A parcel tray is lifted by two arms near its front end. This part joins them and supports the tray behind the arms, where the parcel lies. Datum: tray's middle, on the underside of its ribs; y to the tail, z up.

- Tray: M5 screws from above at (±34, −117) and (±34, −63), which must find a thread here; two 3.5 mm tapping screws from below at (±34, 72).
- Arms: 4 mm thick, at y −110 and −70. This part rests on their upper edges, at z −6.
- Saddle between the arms: M4 from above at (±19, −100) and (±19, −80).
- Load: 60 N in a stroke, as far back as y 40. This part alone should sag less than 0.5 mm there.
- Quantity 3,000 a year; keep it light, as the motor lifts it each time.

Between ribs and arms there are exactly 6 mm, and both sides are flat, so this is a 6 mm plate: 5052-H32, laser-cut, with no bends.

It reaches 9 mm beyond the outer screws all round, which makes it 86 × 207. It runs back to y 81 so that the tray is held behind the parcel as well.

The load hangs 110 mm behind the rear arm. With 60 N there, the plate sags 0.3 to 0.4 mm. Half the thickness would sag eight times as much, over 2 mm. The moment at the arm is 6.6 Nm; across the row of M5 holes beside it about 73 mm of width remains, so the stress is only 15 MPa. Stiffness sets the plate.

The moment falls toward the tail, so a window takes out weight where it is least needed. It widens from 18 mm near the arms to 52 at the back, with 8 mm corners.

The M5 screws end in nuts pressed into 6.4 mm holes from below. The other holes are 4.5 mm clearance.

CAD program (OpenSCAD, mm):

```openscad
// Carrier. A plate under the tray's ribs, from the arms to behind the parcel. Its top face is z = 0.

$fn = 96;

ARM_Y = -90;
TRAY_SCREW_XS = [-34, 34];
TRAY_SCREW_YS = [ARM_Y - 27, ARM_Y + 27];
TRAY_SCREWS = [for (x = TRAY_SCREW_XS, y = TRAY_SCREW_YS) [x, y]];
TAIL_SCREWS = [for (x = TRAY_SCREW_XS) [x, 72]];  // from below
CARRIER_T = 6;
CARRIER_EDGE = 9;
CARRIER_WINDOW = [[9, -42], [26, 58]];  // half its width at either end, y
SADDLE_HOLES = [for (x = [-19, 19], y = [-10, 10]) [x, y]];
CLEAR_4 = 4.5;  // ISO 273, medium
CLINCH_5 = 6.4;  // self-clinching nuts: hole

half = max(TRAY_SCREW_XS) + CARRIER_EDGE;
edge = CARRIER_EDGE;

// Corners of a whole outline from those of its right half.
function mirrored(half) =
    concat(half, [for (i = [len(half) - 1 : -1 : 0]) [-half[i][0], half[i][1]]]);

// A convex outline through corners (x, y), all rounded to one radius.
module outline(corners, radius) {
    offset(r = radius) offset(delta = -radius) polygon(corners);
}

module opening(x0, x1, y0, y1, radius = 1) {
    outline([[x0, y0], [x1, y0], [x1, y1], [x0, y1]], radius);
}

module holes(d, places) {
    for (p = places) translate(p) circle(d = d);
}

module carrier() {
    translate([0, 0, -CARRIER_T])
        linear_extrude(height = CARRIER_T)
            difference() {
                opening(-half, half, TRAY_SCREW_YS[0] - edge, TAIL_SCREWS[0][1] + edge, edge);
                outline(mirrored(CARRIER_WINDOW), 8);
                holes(CLINCH_5, TRAY_SCREWS);
                holes(CLEAR_4, TAIL_SCREWS);
                translate([0, ARM_Y]) holes(CLEAR_4, SADDLE_HOLES);
            }
}

carrier();
```
